Please design the piece that joins a gripper's bracket to a robot's standard tool face. We need 2,000 a year, for a dry indoor line with some splashes.

Datum: the tool face's front, z toward the robot, angles about its axis.
- Tool face: a spigot of 63 h7, standing 7 proud of a body 75 across. Four M6 threads, 6 deep, on a 50 circle at 45°, 135°, 225° and 315°. A 6 mm dowel hole, 6 deep, on the same circle at 180°.
- Bracket: a flat end of 42 x 28 mm with its long side along the line from -45° to 135°. Two M5 x 25 screws, 32 apart on that line, come up through 14 mm of bracket.

Bracket, gripper and workpiece weigh about 10 N, centred some 200 mm out. Allow 10 N m for sudden stops. The gripper must come back to the same place after removal.

Two screw patterns that can't share holes have to meet, so the piece is a thick disc that takes both from the bracket's side. It is turned from 6061 bar, drilled from both faces and anodised against splashes.

The disc is 84 across and 22 thick. A rim 5 high fits over the 63 mm spigot with at least 0.04 play and centres it, ending 2 mm short of the robot's body. A dowel pressed into a hole 7 deep sets the angle, so the disc returns to its place.

The bracket needs dowels of its own. Two M6 heads reach 1 mm under its ends, so it comes off first, and its two M5 screws alone, in 5.5 mm holes, would let it shift 0.25 mm and turn 0.9° either way. So two 4 x 12 dowels are pressed 7 deep into the disc's face for the bracket, 9 mm each side of the axis on the line from 45° to 225°. They stand 5 proud, and the bracket can't seat without holes to match. Its designer is asked for two on the same centres, 4.04 mm wide after anodising and 6 deep. They leave about 0.02 mm of shift and 0.13° of turn either way.

The M6 heads sink 8 deep, which leaves the bracket a flat face and 14 mm to clamp. An M6 x 20 then uses exactly the 6 mm of thread in the tool face.

The M5 threads are 13 deep for the 11 mm of screw that arrives. Across the bracket's 28 mm, 10 N m pulls each screw with 10 / 0.014 / 2 = 357 N, little for an M5. They lie on the same line as two M6 heads, with 1 mm of metal between.

The part in build123d (millimetres):

```python
"""Gripper adapter. z = 0 is the face for the bracket, and z runs toward the robot; the tool face's front lies at z = 22."""

import math
from build123d import *

PITCH = {2: 0.4, 2.5: 0.45, 3: 0.5, 4: 0.7, 5: 0.8, 6: 1, 8: 1.25}
CLEAR = {2: 2.4, 2.5: 2.9, 3: 3.4, 4: 4.5, 5: 5.5, 6: 6.6, 8: 9}
COUNTERBORE = {3: (6, 3.3), 4: (7.5, 4.4), 6: (11, 8), 8: (15, 9)}
SLIP = 0.04
TIGHT = 0.02
LEAD = 0.5  # lead-in chamfer
DOWEL = 6
DOWEL_SEAT = 7
TOOL_PCD = 50
TOOL_SPIGOT_D = 63
QUARTERS = (45, 135, 225, 315)
ADAPTER_D, ADAPTER, ADAPTER_RIM, GRIPPER_TURN = 84, 22, 5, -45
STEM_SCREWS = 32
ADAPTER_THREAD = 13
STEM_DOWEL, STEM_DOWEL_SEAT, STEM_DOWEL_PCD = 4, 7, 18  # two dowels place the bracket, which comes off before the disc


def tan(degrees):
    return math.tan(math.radians(degrees))


def polar(r, degrees):
    return r * math.cos(math.radians(degrees)), r * math.sin(math.radians(degrees))


def circle_of(pcd, angles):
    return [polar(pcd / 2, a) for a in angles]


def outline(profile):
    """Corners (radius, z) of a turned profile that is given as (diameter, z) or (diameter, z, chamfer)."""
    corners, points = [Vector(p[0] / 2, p[1]) for p in profile], []
    for k, (corner, given) in enumerate(zip(corners, profile)):
        neighbours = (corners[k - 1], corners[(k + 1) % len(corners)])
        points += [corner + (n - corner).normalized() * given[2] for n in neighbours] if len(given) > 2 else [corner]
    return [(p.X, p.Y) for p in points]


def section(profile, radius=0, rounded=()):
    """Half section of a round piece, with the corners numbered in rounded filleted."""
    with BuildSketch(Plane.XZ) as sketch:
        Polygon(*outline(profile), align=None)
        for k in rounded:
            fillet(sketch.vertices().sort_by_distance((profile[k][0] / 2, profile[k][1], 0))[0], radius)
    return sketch.sketch


def drill_depth(thread, pitch):
    return thread + 3 * pitch


def tapped(size, thread, pitch=None):
    """What drill and tap take out of a blind hole that runs down from z = 0."""
    pitch = pitch or PITCH[size]
    core, depth = size - pitch, drill_depth(thread, pitch)
    with BuildPart() as hole:
        revolve(section([(0, 0), (size, 0), (size, -thread), (core, -thread), (core, -depth), (0, -depth - core / 2 * tan(20))]), Axis.Z)
    return hole.part


def plain(d, depth):
    """A flat-ended hole that runs down from z = 0."""
    return Solid.make_cylinder(d / 2, depth, Plane.XY.offset(-depth))


def holes(hole, face, points=((0, 0),)):
    """A pattern of one hole at these points of a face."""
    return [face.location * Pos(*p) * hole for p in points]


def top(z):
    return Plane.XY.offset(z)


def underside(z):
    return Plane((0, 0, z), (1, 0, 0), (0, 0, -1))


ADAPTER_PROFILE = [(0, 0), (ADAPTER_D, 0, LEAD), (ADAPTER_D, ADAPTER + ADAPTER_RIM, LEAD), (TOOL_SPIGOT_D + SLIP, ADAPTER + ADAPTER_RIM, LEAD), (TOOL_SPIGOT_D + SLIP, ADAPTER), (0, ADAPTER)]
ADAPTER_TAPS = circle_of(STEM_SCREWS, (GRIPPER_TURN, GRIPPER_TURN + 180))
STEM_DOWELS = circle_of(STEM_DOWEL_PCD, (GRIPPER_TURN + 90, GRIPPER_TURN + 270))

bore, depth = COUNTERBORE[6]
with BuildPart() as part:
    revolve(section(ADAPTER_PROFILE), Axis.Z)
    with Locations(underside(0)):
        with Locations(*circle_of(TOOL_PCD, QUARTERS)):
            CounterBoreHole(CLEAR[6] / 2, bore / 2, depth)
    add(holes(tapped(5, ADAPTER_THREAD), underside(0), [(x, -y) for x, y in ADAPTER_TAPS]), mode=Mode.SUBTRACT)
    add(holes(plain(STEM_DOWEL - TIGHT, STEM_DOWEL_SEAT), underside(0), [(x, -y) for x, y in STEM_DOWELS]), mode=Mode.SUBTRACT)
    add(holes(plain(DOWEL - TIGHT, DOWEL_SEAT), top(ADAPTER), circle_of(TOOL_PCD, [180])), mode=Mode.SUBTRACT)

result = part.part
```
